- Closes the front half of a helicopter's roof, from the mast forwards, over gearbox and fuel tank.
- Datum: the ground under the mast, x forwards, z up.
- It continues the body's outside surface, which is supplied. The side panels under it end at z 962.
- A matching rear cover meets it at the mast's centre. Two lugs, glued under this cover left and right, reach 27 mm behind that centre and take the rear cover's M5 screws at x -15, z 1076. Both covers must come off with the rotors in place.
- Turning links sweep a radius of 101 mm round the mast, at roof height.
- Four M5 screws go into nuts in the side panels, left and right, at x 45, z 943 and x 405, z 941.
- The fuel cap's 46 mm plug passes through, under a 92 mm lid. Its axis crosses x 485, z 924 and leans 15.5° forwards.
- Sun, rain, fuel splashes, -20 to 50 °C.
- 30 a year.

A large curved shell at 30 a year suits vacuum forming: one simple mould and a routed edge. ASA stands sun and rain, and the cover is 2 mm thick. Petrol crazes bare ASA, so the outside and the routed edges, above all round the fuel cap, must have a fuel-resistant two-pack polyurethane paint.

It overlaps the side panels instead of butting against them. Its lower edge is at z 925, so it laps them by 37 mm in height and sheds rain outwards. Its inside stands 0.5 mm off the panels, which leaves room for paint.

The rear edge stops 0.5 mm short of the mast's centre plane. The mast opening, 224 mm across, is therefore split between the two covers, and this one slides out forwards under the rotor, once its own four screws, the two in its lugs and the fuel cap are out. The opening leaves 11 mm round the links.

The screw holes are 5.5 mm. The hole for the fuel cap is 50 mm, 2 mm clear of the plug all round and hidden by the lid.

The model, in CadQuery:

```python
"""Front top cover."""

import math
import cadquery as cq

BEAM = (20, 1.2)
BEAM_Z = 525
LOWER_HUB_Z = 1170
TANK_FROM = 355
TANK_NECK = (130, 388)
NECK_LEAN = 15.5
SKIN, SEAM, LAP, DRAFT = 2, 1, 2.5, 3  # a cover lies LAP proud of the panel under it
NOSE_X = 962
WAIST_Z = 620
TOP_SEAM_Z = 925
MAST_HOLE = 224
HULL = [(-1260, 22, 600, 676, 2.4, 2.4), (-1195, 26, 592, 680, 2.4, 2.4), (-1170, 38, 577, 689, 2.4, 2.5), (-1140, 62, 559, 700, 2.4, 2.6), (-1100, 85, 548, 711, 2.4, 2.8),
        (-950, 135, 538, 743, 2.3, 3), (-820, 172, 518, 785, 2.3, 3), (-720, 198, 487, 826, 2.4, 3), (-570, 235, 428, 895, 2.5, 3.2), (-440, 264, 384, 941, 2.8, 3.5),
        (-300, 284, 368, 974, 3, 3.8), (0, 305, 364, 994, 3.1, 4), (260, 308, 368, 980, 2.9, 3.8), (400, 300, 376, 957, 2.7, 3.4), (500, 289, 388, 933, 2.5, 3),
        (600, 271, 408, 902, 2.4, 2.7), (700, 243, 436, 862, 2.3, 2.5), (790, 202, 473, 815, 2.2, 2.3), (880, 139, 517, 752, 2.1, 2.1), (940, 70, 567, 683, 2, 2), (NOSE_X, 0, 620, 620, 2, 2)]
PYLON = [(-440, 860, 10), (-335, 975, 45), (-290, 1026, 62), (-240, 1082, 76), (-200, 1106, 88), (-150, 1110, 110), (-100, 1110, 130), (-55, 1110, 159), (-10, 1110, 170),
         (30, 1110, 159), (75, 1110, 133), (125, 1110, 110), (185, 1105, 78), (215, 1074, 66), (250, 1018, 58), (290, 972, 45), (390, 870, 15)]
NOSE_RIDGE = [(600, 842, 34), (760, 835, 29), (850, 831, 25), (880, 826, 22), (905, 772, 16), (930, 690, 8), (942, 622, 2)]
CHEEK_X, CHEEK_Z, CHEEK_PROUD = (50, 290, 660), (620, 716, 975), 42
TOP_SCREWS = [(45, 943), (405, 941)]


def sin(degrees):
    return math.sin(math.radians(degrees))


def cos(degrees):
    return math.cos(math.radians(degrees))


TOP_ANGLES = tuple(81 * k / 52 + 99 * (k / 52) ** 3 for k in range(27))


def through(rows, where, key=lambda x: x):
    """The row at a place, on curves that pass through the rows and never overshoot them."""
    k = min(max(sum(row[0] <= where for row in rows) - 1, 0), len(rows) - 2)
    near = [rows[min(max(i, 0), len(rows) - 1)] for i in range(k - 1, k + 3)]
    steps = [key(b[0]) - key(a[0]) for a, b in zip(near, near[1:])]
    h, out = steps[1], []
    t = min(max((key(where) - key(near[1][0])) / h, 0), 1)
    for values in list(zip(*near))[1:]:
        rates = [(b - a) / s if s else (values[2] - values[1]) / h for a, b, s in zip(values, values[1:], steps)]
        p, q = (2 * a * b / (a + b) if a * b > 0 else 0 for a, b in zip(rates, rates[1:]))
        out.append((1 + 2 * t) * (1 - t) ** 2 * values[1] + t * (1 - t) ** 2 * h * p + t * t * (3 - 2 * t) * values[2] + t * t * (t - 1) * h * q)
    return out


def blend(a, b, width):
    """The larger of two sizes, with a fillet where they are within width of each other; the smaller for a negative width."""
    h = max(1 - abs((a - b) / width), 0)
    return (max(a, b) if width > 0 else min(a, b)) + h ** 3 * width / 6


def swell(value, start, peak, end, full):
    """1 at the peak, falling to 0 at start and end."""
    u = (value - peak) / ((end if value > peak else start) - peak)
    return max(1 - abs(u) ** full, 0) ** 2


def station(x):
    """The hull's row at x, and the crests that stand on it there."""
    crests = [(*through(rows, x), lean, edge, foot) for rows, lean, edge, foot in ((PYLON, 0.27, 70, 70), (NOSE_RIDGE, 0.25, 25, 30)) if rows[0][0] < x < rows[-1][0]]
    return through(HULL, x, key=lambda v: -math.sqrt(max(NOSE_X - v, 0))), crests


def skin_point(x, angle):
    """A point of the shell's outside: angle runs from 0 on the back, over the left side, to 180 under the belly."""
    (half, belly, back, above, below), crests = station(x)
    s, c = abs(sin(angle)), cos(angle)
    n, high = (above, back - WAIST_Z) if c > 0 else (below, WAIST_Z - belly)
    r = ((s / half) ** n + (abs(c) / high) ** n) ** (-1 / n)
    for top, wide, lean, edge, foot in crests if c > 0.05 else ():
        flank = (wide + lean * (top - WAIST_Z)) / (s + lean * c) * (1 - 0.6 * s ** 8)
        r = blend(r, blend((top - WAIST_Z) / c, flank, -edge), min(foot, r / 4))
    low, crease, top = CHEEK_Z
    along, z = swell(x, *CHEEK_X, 3), WAIST_Z + r * c
    reach = 0.55 + 0.45 * along
    r += CHEEK_PROUD * along * swell(z, crease + (low - crease) * reach, crease, crease + (top - crease) * reach, 2 if z < crease else 3) * s
    return cq.Vector(x, r * sin(angle), WAIST_Z + r * c * (1 - s * sin(DRAFT)))


def skin_normal(x, angle):
    return (skin_point(x, angle + 0.05) - skin_point(x, angle - 0.05)).cross(skin_point(x - 0.05, angle) - skin_point(x + 0.05, angle)).normalized()


def skin_angle(x, z):
    """The angle at which the left side is z high."""
    low, high = 0, 180
    for _ in range(24):
        middle = (low + high) / 2
        low, high = (middle, high) if skin_point(x, middle).z > z else (low, middle)
    return low


def skin_edge(x, depth, angles):
    """The section at x, at a depth under the outside."""
    points = []
    for angle in angles:
        source = x
        for _ in range(3 if depth else 0):
            source = round(x + depth * skin_normal(source, angle).x, 2)
        spot = skin_point(source, angle) - skin_normal(source, angle) * depth
        points.append(cq.Vector(x, spot.y, spot.z))
    return cq.Edge.makeSpline(points, parameters=[float(i) for i in range(len(points))])


def stations(start, end):
    """A loft's stations, which run on past both ends."""
    return range(round(start) - 84, round(end) + 85, 14)


def skin(start, end, angles, depth=0):
    """A patch of the shell's wall over the back, with both sides."""
    sections = []
    for x in stations(start, end):
        a, b = skin_edge(x, depth, angles), skin_edge(x, depth + SKIN, angles)
        half = [a, cq.Edge.makeLine(a.endPoint(), b.endPoint()), b]
        sections.append(cq.Wire.assembleEdges(half + [edge.mirror("XZ") for edge in half[::-1]]))
    return cq.Solid.makeLoft(sections)


start, end = 0, 540

cover = cq.Workplane(obj=skin(start, end, TOP_ANGLES, -LAP)).intersect(
    cq.Workplane("XY", origin=(start + SEAM / 2, 0, TOP_SEAM_Z))
    .box(end + 20 - start - SEAM / 2, 800, LOWER_HUB_Z - TOP_SEAM_Z, centered=(False, True, False))
)

# mast hole
cover = cover.cut(cq.Workplane("XY", origin=(0, 0, LOWER_HUB_Z)).circle(MAST_HOLE / 2).extrude(-150))

# shell screws, on both sides
for x, z in TOP_SCREWS:
    for side in (1, -1):
        angle = skin_angle(x, z) * side
        place = cq.Plane(origin=skin_point(x, angle), normal=skin_normal(x, angle))
        cover = cover.cut(cq.Workplane(place).circle(5.5 / 2).extrude(6, both=True))

# filler hole, along the tank's neck
neck = cq.Location(
    (TANK_FROM + TANK_NECK[0], 0, BEAM_Z + BEAM[0] / 2 + 1 + TANK_NECK[1]), (0, 1, 0), NECK_LEAN
)
cover = cover.cut(cq.Workplane(cq.Plane(neck)).workplane(offset=35).circle(50 / 2).extrude(-45))

result = cover
```
